Two bearings sit on one compressor shaft, and a nut clamps their inner rings against a shoulder. The space between the two rings must be bridged solidly, at a length that fixes how far the shaft can float.

Requirements:
- Shaft seat 40.01 mm.
- Distance between the inner rings: nominally 8 mm, to be matched to the oil ring between the outer rings, itself ground for each machine, and to the bearings' measured stand-out, so that the shaft floats 0.02 mm with the nut tight.
- The roller bearing's outer ring, with its rollers, must slide off over this part; the rollers run on a 49.5 mm track.
- Nut tightened to 120 N m on M40 x 1.5; shaft thrust 4.6 kN.
- Up to 3,900 rpm in oil at 110 °C.
- 3,000 a year.

The length does the work here, so this is a plain sleeve with two good end faces: turned from C45 to just over 8 mm, then ground to suit the oil ring and the bearings of each machine.

Its outside is 48.5 mm, half a millimetre under the rollers' track all round. The outer ring can then be drawn off over it. The bore is 40.1 mm, close enough to run true on the 40.01 seat and free enough to come off by hand for grinding.

The nut gives roughly 120 / (0.2 x 0.04) = 15 kN. On π/4 x (48.5² - 40.1²) = 584 mm² that is 26 MPa, and the thrust, which the ball bearing takes from the nut, eases it by at most 8. That leaves at least 15 - 4.6 = 10 kN to clamp the sleeve. Unhardened steel holds its length under that.

The part in build123d (millimetres):

```python
"""Male inner spacer."""

from build123d import *

ON_END = (Align.CENTER, Align.CENTER, Align.MIN)
NJ208, B7308 = (40, 80, 18, 11, 14, 49.5, 54), (40, 90, 23, 15.1, 12)
INNER_SPACER_PLAY, INNER_SPACER_UNDER = 0.1, 1  # on its seat; under the NJ's track, so that the rollers pass over it
OIL_RING_X = 297
BEARING_END = 328


def barrel(d, low, high, mode=Mode.ADD, top_d=None):
    """Adds a round step about z to the piece that is being built, or bores one; with top_d it is a cone."""
    with Locations((0, 0, low)):
        if top_d is None:
            Cylinder(d / 2, high - low, align=ON_END, mode=mode)
        else:
            Cone(d / 2, top_d / 2, high - low, align=ON_END, mode=mode)


def bore(d, low, high, top_d=None):
    barrel(d, low, high, Mode.SUBTRACT, top_d)


roller = NJ208
ball = B7308

inside, *_, track, _ = roller
wide = BEARING_END - ball[2] - OIL_RING_X
with BuildPart() as ring:
    barrel(track - INNER_SPACER_UNDER, 0, wide)
    bore(inside + INNER_SPACER_PLAY, 0, wide)

result = ring.part
```
